- Top link of a leg strut: takes the load from the hip joint's stud and passes it into the thigh housing.
- Datum: the stud's axis; lengths down the leg.
- Stud: M10 × 1, thread 10 mm long beyond its relief, with a 14 mm hexagon that seats on the outer face. The ball that it carries is 18 mm off this face.
- Housing: begins at 26. Its seat is 24.2 mm wide and 12 deep, and ends in a wall at 92 with 3.5 mm corner radii.
- Two M5 screws come from the leg's side at 52 and 80, and one through the outer cover at 34.
- Load: 1,000 N along the leg, through the ball.
- Exposed to weather and knocks.
- Quantity: 200 a year.

The seat gives a section of 24 × 12 mm. The question is whether that holds the offset load. The ball stands 18 + 6 = 24 mm from the bar's middle, so 1,000 N bends it with 24 N m. Across the M10 hole 14 mm of width is left, a modulus of 336 mm³, and the stress is 71 MPa. In 7075-T6 that leaves ample margin, and the full 12 mm of thickness is there for the stud's fine thread.

The lower end is square with 4 mm corners, so it clears the seat's radii and bears flat on the wall. Compression goes straight into the housing, and the two M5 screws from the leg's side hold the bar down in its seat against the bending. The top is rounded at 12 mm about the stud, which leaves an even 7 mm of metal round the hole.

The bar is milled from 16 mm plate, turned over, faced to thickness and painted.

The part in CadQuery (millimetres):

```python
"""Upper thigh bar."""

import cadquery as cq

BAR = 12  # thickness
UPPER_BAR_W, UPPER_BAR_END = 24, -92
THIGH_HEAD_SCREW, THIGH_BAR_SCREWS = (0, -34), [(0, -52), (0, -80)]

bar = (
    cq.Workplane("XY")
    .moveTo(UPPER_BAR_W / 2, 0)
    .lineTo(UPPER_BAR_W / 2, UPPER_BAR_END)
    .lineTo(-UPPER_BAR_W / 2, UPPER_BAR_END)
    .lineTo(-UPPER_BAR_W / 2, 0)
    .threePointArc((0, UPPER_BAR_W / 2), (UPPER_BAR_W / 2, 0))
    .close()
    .extrude(BAR / 2, both=True)
    .edges("|Z and <Y")
    .fillet(4)
    .faces(">Z")
    .workplane(origin=(0, 0, 0))
    .hole(10)
    .pushPoints([THIGH_HEAD_SCREW, *THIGH_BAR_SCREWS])
    .hole(5)
)

result = bar
```
